This piece joins a knife's motor to its gear case. Heights count up from the case's top face, positions from the motor's axis.

- Case: 40 mm wide in y, with a 28 mm bore. In it sits a bearing (12 × 28 × 8), its top at -10 mm, which must be held down against 200 N of worm thrust. M4 threads at x = ±19.5, y = ±15.5.
- Motor shell: 86 mm outside, 65 mm bore, lower face at +10 mm, M4 threads at y = ±36.5. It goes on last and must run true to the bearing.
- Shaft: 17 mm. Rotor: 41.4 mm across, from +36 mm, already in place when your part is screwed down.
- Windings: 59 mm across, from +25 mm; keep 5 mm away.
- A 4 mm lead rises at x = 25, y = 2. Its earth core ends on your part.

300 a year, beside a warm motor.

Two spigots set the shell true to the bearing. The lower one, 27.96 mm across, reaches 10 mm into the case and lands on the bearing's outer ring, so the case screws also hold the thrust. The upper one, 64.94 mm, enters the shell by 10 mm.

Between them the body flares from 60 to 86 mm. Its floor is 6 mm thick, and a 60 mm pocket above ends 5 mm below the windings.

The four case screws lie 24.9 mm from the axis. Their 7 mm heads, and a driver, pass the rotor by 0.7 mm. The two shell screws come from below at y = ±36.5, outside the 40 mm case; their heads sit in 8 mm counterbores.

A 23 mm bore clears the shaft. A 7 mm hole takes the lead in a bush, and an M4 thread the earth core.

It is turned from 6061 billet, which carries motor heat into the case; the holes are drilled in a jig.

The part in FreeCAD (millimetres):

```python
"""End bell. Z counts from 56 mm below the case's top face; x and y from the motor's axis."""

import FreeCAD as App
import Part
from FreeCAD import Vector

DOWN = Vector(0, 0, -1)
UP = Vector(0, 0, 1)
SIDES = (-1, 1)
CLEARANCE = {3: 3.4, 4: 4.5, 5: 5.5, 6: 6.6, 8: 9, 10: 11}  # ISO 273, medium

B6001 = (12, 28, 8, 17.1)
WORM_OFFSET = 25
CASE_TOP = 56
THRUST_Z = 38
BELL_SCREWS = [(sx * 19.5, sy * 15.5) for sx in SIDES for sy in SIDES]  # a driver passes beside the rotor
LEAD_ASIDE = 2
SHELL_D = 86
SHELL_ZS = (66, 165)
SHELL_BORE = 65
SHELL_SCREW_R = 36.5
BELL_FLOOR = 62
BELL_RIM = 76
BELL_POCKET = 60
BELL_OUTSIDE = [
    (B6001[1] / 2 - 0.02, THRUST_Z + B6001[2], 0.5),
    (B6001[1] / 2 - 0.02, CASE_TOP),
    (30, CASE_TOP),
    (SHELL_D / 2, SHELL_ZS[0] - 2),
    (SHELL_D / 2, SHELL_ZS[0]),
    (SHELL_BORE / 2 - 0.03, SHELL_ZS[0]),
    (SHELL_BORE / 2 - 0.03, BELL_RIM, 0.4),
]
BELL_INSIDE = [
    (11.5, THRUST_Z + B6001[2]),
    (11.5, BELL_FLOOR),
    (BELL_POCKET / 2, BELL_FLOOR),
    (BELL_POCKET / 2, BELL_RIM, 0.4),
]
BELL_SINKS = [(0, s * SHELL_SCREW_R, CASE_TOP) for s in SIDES]
BELL_EARTH_Y, BELL_LEAD_HOLE = 25, 7


def drill(points, out, d, depth):
    """Like holes that enter a face at points; out is that face's normal."""
    return [Part.makeCylinder(d / 2, depth, Vector(*p), -out) for p in points]


def lathe_section(outside, inside):
    """The corners (r, z) of a turned piece's half section; a third number chamfers that corner."""
    loop, corners = [*outside, *inside[::-1]], []
    for before, corner, after in zip([loop[-1], *loop], loop, [*loop[1:], loop[0]]):
        here = Vector(corner[0], 0, corner[1])
        if len(corner) > 2:
            for p in (before, after):
                along = Vector(p[0], 0, p[1]) - here
                corners.append(here + along * (corner[2] / along.Length))
        else:
            corners.append(here)
    return corners


def turn(outside, inside):
    corners = lathe_section(outside, inside)
    face = Part.Face(Part.makePolygon(corners + corners[:1]))
    turned = face.revolve(Vector(0, 0, 0), UP, 360)
    return Part.makeSolid(turned.Shells[0])


bell = turn(BELL_OUTSIDE, BELL_INSIDE)

floor = BELL_FLOOR - CASE_TOP
holes = drill([(x, y, BELL_FLOOR) for x, y in BELL_SCREWS], UP, CLEARANCE[4], floor)
holes += drill([(WORM_OFFSET, LEAD_ASIDE, BELL_FLOOR)], UP, BELL_LEAD_HOLE, floor)
holes += drill([(0, BELL_EARTH_Y, BELL_FLOOR)], UP, 4, floor)  # M4 thread
holes += drill(BELL_SINKS, DOWN, CLEARANCE[4], SHELL_ZS[0] - CASE_TOP)
holes += drill(BELL_SINKS, DOWN, 8, 7)  # counterbores

for hole in holes:
    bell = bell.cut(hole)

result = bell.removeSplitter()
Part.show(result)
```
